- Job: cover the screws and leads in the open end of a robot's shoulder joint.
- Datum: the floor of a round recess, 70.4 mm across and 11.5 mm deep.
- On the floor: six M3 cap screw heads, 3 mm high, on a radius of 31.8 mm at 15°, 75° and so on.
- Fixing: two M2 threads, 4 mm long, in the floor at a radius of 29.5 mm, at 45° and 225°.
- Leads up to 1.7 mm thick rise from a 26 mm hole in the middle. They leave sideways through the recess wall about 2.5 mm above the floor.
- It carries no load except a knock from a hand or a package. Nothing should catch on it.
- It comes off when the joint is serviced.
- 100 a year.

A light cover that must let leads out sideways suits resin printing: 100 a year would not repay a mould, and the posts and dome cost nothing extra.

The cap is 70 mm across, 0.2 mm clear of the recess all round. Its edge lies level with the recess mouth, and a dome rises 5 mm so that packages slide off. The shell is 2 mm thick, and 1.7 mm where the dome meets the skirt.

The skirt reaches only 2.5 mm down from the edge. Below it 9 mm stay open, so the leads leave in any direction and the screw heads are free. A full-depth skirt would need a notch and would fit only one way round.

Two 6.6 mm posts stand on the floor instead. Each leaves 2.5 mm of resin under the head of an M2 × 6 screw, which then has 3.5 mm of thread. The 4.3 mm wells above the heads are open at the top, so a key reaches them from outside.

CAD program (build123d, mm):

```python
"""Shoulder cap. The black dome over a bend joint's screws; z = 0 on the recess floor."""

import math
from collections import namedtuple
from build123d import *

SHOULDER_H = 240.5
UPPER_ARM = 256
FOREARM = 210
SEAM = {1: 140, 2: 12, 3: 153, 4: 10, 5: 122, 6: 8, 7: 112}  # along each axis, from the base face or the joint's centre
PRESS = 0.005
SEAT_PLAY = 0.005
CLEAR = {2: 2.4, 2.5: 2.9, 3: 3.4, 4: 4.5, 5: 5.5, 8: 9, 10: 11}  # ISO 273 medium
CAP_RISE, CAP_WALL, CAP_SKIRT, CAP_ANGLES = 5, 2, 2.5, (45, 225)
WEB_T = 4
BEARING_W = 4
BRAKE_T = 1.5
SPACER_L = 1.5
BOARD_T = 1.6
COVER_H = 5
REAR_WALL = 5
FLANGE_T = 2.5


class Module:
    """Sizes of one joint module. Its axis is Z, the output faces +Z and the shells' seam is at z = 0."""

    def __init__(self, d, shell_d, gear, ratio, rated, peak, speed, ring_l, stator_d, gap_d, stack, shaft_d, shell_m, front_m, rear_m, board_d, seal_d, grams):
        self.d, self.r, self.shell_r, self.seat_r = d, d / 2, shell_d / 2, d / 2 + SEAT_PLAY
        self.gear, self.ratio, self.rated, self.peak, self.speed, self.grams = gear, ratio, rated, peak, speed, grams
        self.shell_m, self.front_m, self.rear_m = shell_m, front_m, rear_m
        self.flex_r = round(gear * 1.27, 1)  # a strain wave gear's size is its pitch diameter in tenths of an inch
        self.hat_r, self.race_r = self.flex_r + 1, self.flex_r + 3.4
        self.front_bolt_r, self.rear_bolt_r = self.r - front_m - 0.2, self.r - rear_m - 0.2
        self.keep_bolt_r, self.cap_bolt_r = self.r - 3.2, self.r - 5.5
        self.seal_d, self.seal_r = seal_d, seal_d / 2 + 0.5
        self.stator_r, self.gap_r, self.stack, self.housing_r = stator_d / 2, gap_d / 2, stack, stator_d / 2 + 1.5
        self.shaft_d, self.shaft_r, self.cam_seat_r = shaft_d, shaft_d / 2, shaft_d / 2 - 0.5
        self.bearing, self.bearing_r, self.inner_bearing, self.tube_r, self.inner_bearing_r, self.way_d, self.pin_r = {
            17: ("6703", 11.5, "6700", 5, 7.5, 3.6, 15.3), 20: ("6704", 13.5, "6701", 6, 9, 4.5, 18.5)}[shaft_d]
        self.journal_r, self.bearing_seat_r = self.shaft_r + PRESS, self.bearing_r - PRESS
        self.way_r = self.way_d / 2 + 0.45  # the two cable bores lie this far from the axis
        self.board_d, self.board_r, self.lug_r, self.lead_r = board_d, board_d / 2, board_d / 2 - 2.7, board_d / 2 - 3
        self.room_r = self.lug_r - 2.4
        # heights along the axis, from the output face back to the cover
        self.face_z = ring_l + FLANGE_T
        self.ring_z = ring_l
        self.cam_z = ring_l - 1.5
        self.shaft_top = self.cam_z - BEARING_W
        self.hub_z = self.shaft_top - 8.5
        self.hat_z = -ring_l
        self.flange_z = self.hat_z - 2
        self.floor_z = self.flange_z - 1
        self.seal_z = self.floor_z + BEARING_W + 0.2
        self.stack_z = self.floor_z - 3
        self.brake_z = self.stack_z - stack - 3
        self.key_z = self.brake_z - BRAKE_T
        self.rear_z = self.key_z - SPACER_L
        self.wall_z = self.rear_z - REAR_WALL
        self.shaft_end = self.rear_z - 7
        self.magnet_z = self.shaft_end - 2
        self.board_z = self.magnet_z - 2
        self.cover_z = self.board_z - BOARD_T
        self.back_z = self.cover_z - COVER_H


LARGE = Module(d=70, shell_d=82, gear=20, ratio=100, rated=60, peak=107, speed=180, ring_l=12, stator_d=54, gap_d=34, stack=20, shaft_d=20,
               shell_m=3, front_m=3, rear_m=3, board_d=48, seal_d=55, grams=dict(ring=170, bearing=150, flex=40, cam=75, stator=230, rotor=90))
MEDIUM = Module(d=60, shell_d=70, gear=17, ratio=80, rated=30, peak=56, speed=225, ring_l=11, stator_d=45, gap_d=30, stack=16, shaft_d=20,
                shell_m=3, front_m=3, rear_m=2.5, board_d=48, seal_d=47, grams=dict(ring=110, bearing=100, flex=28, cam=50, stator=120, rotor=50))
SMALL = Module(d=50, shell_d=60, gear=14, ratio=80, rated=10, peak=25, speed=225, ring_l=10, stator_d=38, gap_d=24, stack=10, shaft_d=17,
               shell_m=2.5, front_m=2.5, rear_m=2, board_d=41, seal_d=39, grams=dict(ring=68, bearing=65, flex=19, cam=33, stator=62, rotor=20))
Link = namedtuple("Link", "bend roll length face crown edge dome neck")
LINK = {
    1: Link(LARGE, LARGE, SHOULDER_H - SEAM[1], -SEAM[2], 65, 11, 8, (
        (-88, 41, -41, 41), (-79, 39, -40, 42), (-70, 34, -31, 45), (-60, 30, -9, 50), (-50, 27, 4, 56), (-38, 26, 8, 59), (-20, 26, 10, 58), (5, 16, 18, 46))),
    2: Link(LARGE, MEDIUM, SEAM[3], SEAM[2], 42, 6, 0, (
        (-105, 35, -35, 35), (-88, 35, -35, 36), (-76, 32, -31, 38), (-65, 29, -18, 40), (-56, 27, 5, 41), (-47, 26, 16, 42), (-32, 28, 18, 41), (-5, 22, 22, 34))),
    3: Link(MEDIUM, MEDIUM, UPPER_ARM - SEAM[3], -SEAM[4], 63, 8, 4, (
        (-91, 35, -35, 35), (-84, 35, -33, 37), (-76, 32, -22, 41), (-66, 28, -6, 47), (-54, 25, 4, 55), (-40, 24, 7, 61), (-22, 24, 10, 61), (5, 14, 18, 46))),
    4: Link(MEDIUM, SMALL, SEAM[5], SEAM[4], 37, 5, 0, (
        (-92, 30, -30, 30), (-80, 30, -30, 31), (-68, 28, -28, 33), (-58, 24, -18, 35), (-50, 22, 2, 36), (-41, 22, 14, 37), (-28, 24, 16, 36), (-5, 18, 19, 30))),
    5: Link(SMALL, SMALL, FOREARM - SEAM[5], -SEAM[6], 54, 8, 4, (
        (-77, 30, -30, 30), (-70, 30, -29, 31), (-63, 27, -20, 34), (-54, 22, -5, 39), (-45, 18, 4, 45), (-34, 18, 8, 51), (-18, 18, 10, 51), (5, 12, 16, 39))),
    6: Link(SMALL, SMALL, SEAM[7], SEAM[6], 34, 5, 0, (
        (-80, 30, -30, 30), (-68, 30, -30, 31), (-58, 28, -28, 32), (-50, 25, -19, 33), (-43, 22, 0, 34), (-36, 21, 12, 34), (-24, 21, 14, 33), (-5, 15, 17, 27))),
}
ON_BASE = (Align.CENTER, Align.CENTER, Align.MIN)


def polar(r, angle, z=0.0):
    return Vector(r * math.cos(math.radians(angle)), r * math.sin(math.radians(angle)), z)


def web_back(link):
    return link.bend.face_z + WEB_T


CAP_FOOT = 2.5  # under each screw head
number = 2

link = LINK[number]
r, rim = link.bend.r, link.crown - link.face - web_back(link)
posts = [polar(link.bend.cap_bolt_r, angle) for angle in CAP_ANGLES]
with BuildPart() as room:
    with BuildSketch(Plane.XZ):
        with BuildLine():
            TangentArc((0, rim + CAP_RISE - CAP_WALL), (r - CAP_WALL, rim - 1.2), tangent=(1, 0))
            Polyline((r - CAP_WALL, rim - 1.2), (r - CAP_WALL, rim - CAP_SKIRT), (r + 1, rim - CAP_SKIRT), (r + 1, -1), (0, -1), (0, rim + CAP_RISE - CAP_WALL))
        make_face()
    revolve(axis=Axis.Z)
    with Locations(*posts):
        Cylinder(3.3, 60, mode=Mode.SUBTRACT)
with BuildPart() as part:
    with BuildSketch(Plane.XZ):
        with BuildLine():
            TangentArc((0, rim + CAP_RISE), (r, rim), tangent=(1, 0))
            Polyline((r, rim), (r, 0), (0, 0), (0, rim + CAP_RISE))
        make_face()
    revolve(axis=Axis.Z)
    add(room.part, mode=Mode.SUBTRACT)
    with Locations(*posts):
        Cylinder(CLEAR[2] / 2, 60, mode=Mode.SUBTRACT)
        with Locations((0, 0, CAP_FOOT)):
            Cylinder(2.15, 30, align=ON_BASE, mode=Mode.SUBTRACT)

result = part.part
```
